- Carries a rubber bumper that catches a runaway carriage at the end of a linear table.
- Datum: an M4 threaded hole, 7.2 mm deep, square in an aluminium end face.
- The carriage must touch the bumper 28 mm from that face.
- Bumper: bought, 12 mm across and 18 mm high, with a push-in stem 4 mm thick and 5 mm long that has a 4.6 mm barb.
- Worst load: 3 kN straight along the axis, rarely.
- A bearing retainer's edge lies 7.5 mm to one side of the axis. The post may stop at any angle when tightened.
- Dry workshop air. 3,200 a year.

The height is fixed by subtraction: 28 − 18 = 10 mm. The post is turned at both ends from 12 mm hexagon bar, which supports the bumper's width and gives a spanner its flats without milling. The hexagon's corners reach 6.93 mm, so it clears the retainer by 0.6 mm at any angle.

The 3 kN must not go through the thread. A 6 mm M4 stud only holds the post; the hexagon's end face bears on the aluminium at about 3,000 / 112 = 27 MPa. A relief, 3 mm in diameter and 1.2 mm long, lets that face seat fully.

The 4 mm hole for the stem is 6 mm deep, and the barb grips it by 0.6 mm. Free-cutting steel suits so small a turned part, and zinc keeps it from rusting.

CAD program (build123d, mm):

```python
"""Stop post."""

from build123d import *

TRAVEL = 100
OVERTRAVEL = 3  # at each end, up to the bumpers
DEAD_L = 191
BODY_L = TRAVEL + DEAD_L
LEAD_IN = 0.3
PAD_L = 129
POST_AF = 12
STUD_L = 6
STUD_RELIEF_D, STUD_RELIEF_L = 3, 1.2
BUMPER_H = 18
BUMPER_STEM_D = 4
BUMPER_HOLE = 6
STOP_Y = (BODY_L - PAD_L - TRAVEL) / 2 - OVERTRAVEL
POST_L = STOP_Y - BUMPER_H
UP = (0, 0, 1)
BELOW = (Align.CENTER, Align.CENTER, Align.MAX)


def mouths(points, way):
    return Locations(*[Plane(p, z_dir=way).location for p in points])


def drill(points, way, d, depth, lead_in=0):
    """Holes in the face that looks that way."""
    with mouths(points, way):
        Cylinder(d / 2, depth, align=BELOW, mode=Mode.SUBTRACT)
        if lead_in:
            Cone(d / 2, d / 2 + lead_in, lead_in, align=BELOW, mode=Mode.SUBTRACT)


with BuildPart() as post:
    with BuildSketch():
        RegularPolygon(POST_AF / 2, 6, major_radius=False)
    extrude(amount=POST_L)
    with BuildSketch(Plane.XZ):
        Polygon((0, 0), (0, -STUD_L), (1.5, -STUD_L), (2, 0.5 - STUD_L), (2, -STUD_RELIEF_L), (STUD_RELIEF_D / 2, -STUD_RELIEF_L), (STUD_RELIEF_D / 2, 0), align=None)
    revolve(axis=Axis.Z)
    drill([(0, 0, POST_L)], UP, BUMPER_STEM_D, BUMPER_HOLE, LEAD_IN)

result = post.part
```
